The lid of our rack controller has plain edges along the rear part of two side walls, and nothing holds them up there. We need a support for the middle of each edge, two per unit, so 1,000 a year.

Take the wall's inner face as x = 0, into the case positive, and the lid's underside as z = 0. The wall is 1.5 mm steel, to be plated after this part is on. The lid's edge lies at x = 0.4. Someone may lean on it with a hand: 200 N over about 80 mm. A cable fixing on the wall starts at z = −21.5, so stay above that. Along the wall there is 150 mm free. Units are lifted in and out past the support, so keep it shallow, 15 mm at most.

A small angle does this. I make it of 1.5 mm DC01 steel, laser-cut and folded, so that it spot-welds to the steel wall and is plated with it.

The shelf reaches 12 mm in. After the bend's 3 mm outer radius, 9 mm of flat is left under the lid. With all 200 N at the shelf's tip, the lever to the upright leg is 10.5 mm, and over 80 mm of length the stress is 200 × 10.5/(80 × 1.5²/6) = 70 MPa, which DC01 bears.

The upright leg is 20 mm high, 1.5 mm clear of the cable fixing, and leaves 17 mm of flat for the spot welds. The ledge is 100 mm long, a little more than the hand. It has no holes and is the same for either wall, turned round.

CAD program (build123d, mm):

```python
"""Ledge."""

from build123d import *

SHEET = 1.5  # every inside radius is one thickness
ROUND = 2 * SHEET
LEDGE_L = 100
LEDGE_W = 12
LEDGE_H = 20
CUT = Mode.SUBTRACT


def slab(xs, ys, zs):
    """A flat of sheet between the given faces."""
    with BuildPart() as flat:
        with Locations(tuple(sum(span) / 2 for span in (xs, ys, zs))):
            Box(*[abs(b - a) for a, b in (xs, ys, zs)])
    return flat.part


def bend(start, end, inward):
    """A right-angle bend whose outer faces would meet from start to end; inward is the diagonal into the corner."""
    edge = Vector(end) - Vector(start)
    with BuildPart() as arc:
        with BuildSketch(Plane(Vector(start) + Vector(inward) * ROUND, -Vector(inward), edge)):
            Polygon((0, 0), (ROUND, -ROUND), (ROUND + SHEET, 0), (ROUND, ROUND), align=None)
            with Locations(Rot(0, 0, 180)):
                Circle(ROUND, mode=Mode.INTERSECT)
                Circle(SHEET, mode=CUT)
        extrude(amount=edge.length)
    return arc.part


ys = (-LEDGE_L / 2, LEDGE_L / 2)
with BuildPart() as ledge:
    add(slab((0, SHEET), ys, (-LEDGE_H, -ROUND)))
    add(bend((0, ys[0], 0), (0, ys[1], 0), (1, 0, -1)))
    add(slab((ROUND, LEDGE_W), ys, (-SHEET, 0)))

result = ledge.part
```
